- Rear half of the cover between a robot's upper arm and elbow. One shape should serve both arms: 200 a year.
- Datum: elbow centre; elbow axis along x, +y to the back, z up the arm.
- Arm bracket: rear face at y = 24, M3 threads at (±8, 46).
- Front half: meets at y = 0, with threaded sockets at (±37, 63).
- Elbow drive and its bracket ring: up to 54 mm across, on the x axis. They reach out through both sides; the ring is on the left of one arm and on the right of the other. A lead leaves on the ring's side at z = 32.
- Shoulder cover above: ends at z = 72.4, nearly round, 100 mm across. This cover turns ±90° beneath it.
- Forearm: folds forward by 0 to 115°. Its cheeks leave a slot 64 mm wide. On the side away from the drive's ring, its bracket swings past 31 mm from the middle. Its lead passes 35 mm from the elbow axis.

Two moving neighbours set this shape. At the elbow it must fit the forearm's slot, so it is 60 mm wide and leaves 2 mm to the cheek on each side, and 1 mm to the forearm's bracket on one. Its lower end is rounded to 34 mm about the elbow axis, which lets the forearm's lead pass. At the top it flares to a nearly round 100 mm, so its edge stays close to the shoulder cover's as the arm turns.

Both sides have the same 56 mm opening, with a slot above it for the lead. The drive reaches through both openings. The lead needs only one of the slots, but a symmetrical cover fits left and right.

Two screws go into the bracket, and two more pull the front half onto 6 mm spigots at the flare. All are driven from behind, in sunk wells.

Powder-printed PA12 with a 2 mm wall makes flare, posts and openings in one piece, without tooling.

The model, in CadQuery:

```python
"""Elbow back cover."""

import math
import cadquery as cq

CLEARANCE = {3: 3.4}
CASE = 52
ELBOW_TOP = 48
WALL, SEAM, POST, POST_FLOOR, WELL, POST_PILOT = 2, 0.4, 9, 3, 6.2, 1.5
ELBOW_ROWS = [(-31, 29, 14, 14, 3.5), (-24, 30, 24, 24, 4.2), (-13, 30, 31.4, 31.4, 4.5), (0, 30, 34, 34, 4.5), (38, 30, 34, 34.5, 4.5), (44, 31.5, 34.5, 36, 3.8), (50, 39, 36.5, 39, 3),
              (57, 45, 42, 44, 2.4), (64, 49.5, 48, 49, 2.2), (71.6, 50, 50, 50, 2.2)]
ELBOW_FIXINGS, ELBOW_TIES = [(-8, 46), (8, 46)], [(-37, 63), (37, 63)]


def polar(radius, angle):
    return radius * math.cos(math.radians(angle)), radius * math.sin(math.radians(angle))


RIM = [360 * k / 32 for k in range(32)]


def rim(half, ahead, behind, fullness):
    """Points round a superellipse."""
    points = []
    for c, s in (polar(1, a) for a in RIM):
        scale = (abs(c) ** fullness + abs(s) ** fullness) ** (-1 / fullness)
        points.append((half * c * scale, (behind if s > 0 else ahead) * s * scale))
    return points


def closed_curve(points):
    return cq.Wire.assembleEdges([cq.Edge.makeSpline(points, periodic=True, parameters=list(range(len(points) + 1)))])


def even(rows, count):
    """Rows at even steps, on curves that pass through the given ones and never overshoot them."""
    steps = [math.hypot(b[0] - a[0], max(abs(v - u) for u, v in zip(a[1:-1], b[1:-1]))) for a, b in zip(rows, rows[1:])]
    rates = [[(v - u) / h for u, v in zip(a, b)] for a, b, h in zip(rows, rows[1:], steps)]
    slopes = [rates[0], *([2 * p * q / (p + q) if p * q > 0 else 0 for p, q in zip(a, b)] for a, b in zip(rates, rates[1:])), rates[-1]]
    out = []
    for i in range(count):
        s, k = i * sum(steps) / (count - 1), 0
        while k < len(steps) - 1 and s > steps[k]:
            s, k = s - steps[k], k + 1
        t, h = s / steps[k], steps[k]
        out.append([(1 + 2 * t) * (1 - t) ** 2 * a + t * (1 - t) ** 2 * h * p + t * t * (3 - 2 * t) * b + t * t * (t - 1) * h * q
                    for a, b, p, q in zip(rows[k], rows[k + 1], slopes[k], slopes[k + 1])])
    return out


def rings(rows, count):
    return [[cq.Vector(u, v, row[0]) for u, v in rim(*row[1:])] for row in even(rows, count)]


def skin(grid):
    """The outer body through rings of points, and the room inside its wall, shut below and open at the top."""
    inner = []
    for i, ring in enumerate(grid):
        before, after = grid[max(i - 1, 0)], grid[min(i + 1, len(grid) - 1)]
        normals = [(ring[(k + 1) % len(ring)] - ring[k - 1]).cross(after[k] - before[k]).normalized() for k in range(len(ring))]
        inner.append([p - n * WALL for p, n in zip(ring, normals)])

    level = lambda ring, z: [cq.Vector(p.x, p.y, z) for p in ring]
    floor, top = grid[0][0].z + WALL, grid[-1][0].z
    last = inner.pop(0)
    while min(p.z for p in inner[0]) < floor + 0.1:
        last = inner.pop(0)
    inner = [level(last, floor), *inner[:-1], level(inner[-1], top)]
    return tuple(cq.Workplane(obj=cq.Solid.makeLoft([closed_curve(ring) for ring in g])) for g in (grid, inner))


def behind(spots, y=0):
    """Places for screws that come from behind."""
    return cq.Workplane("XZ", origin=(0, y, 0)).pushPoints(spots)


def hollow(outer, room):
    """A shell that is open at the top, where body and room end in one plane."""
    mouth = cq.Face.makeFromWires(outer.faces(">Z").val().outerWire(), [room.faces(">Z").val().outerWire()])
    walls = outer.faces("not >Z").vals() + room.faces("not >Z").vals()
    return cq.Workplane(obj=cq.Solid.makeSolid(cq.Shell.makeShell(walls + [mouth])))


def screw_wells(body, spots, y):
    """A sunk seat for a screw whose post stands on a frame."""
    return (
        body
        .cut(behind(spots, y - 3).circle(CLEARANCE[3] / 2).extrude(-(POST_FLOOR + 3)))
        .cut(behind(spots, y + POST_FLOOR).circle(WELL / 2).extrude(-150))
    )


TIE_SEAT = -SEAM / 2 - POST_PILOT  # where the two posts of a tie meet

# shell with its posts
outer, room = skin(rings(ELBOW_ROWS, 24))
room = (
    room
    .cut(behind(ELBOW_TIES).circle(POST / 2).extrude(150, both=True))
    .cut(behind(ELBOW_FIXINGS, ELBOW_TOP / 2).circle(POST / 2).extrude(-300))
)
part = hollow(outer, room)
part = part.cut(
    cq.Workplane("YZ").circle(CASE / 2 + 2).extrude(40, both=True)
    .union(cq.Workplane("YZ").center(0, 25).slot2D(22, 12, 90).extrude(40, both=True))  # cable way
)

# back half
part = part.intersect(
    cq.Workplane("XY").box(200, 100, 200, centered=(True, False, True)).translate((0, SEAM / 2, 0))
)

# tie spigots
part = part.union(
    behind(ELBOW_TIES, SEAM).circle(3).extrude(SEAM - TIE_SEAT).faces("<Y").chamfer(0.3)
)
part = screw_wells(part, ELBOW_TIES, TIE_SEAT + 1)
part = screw_wells(part, ELBOW_FIXINGS, ELBOW_TOP / 2)

result = part
```
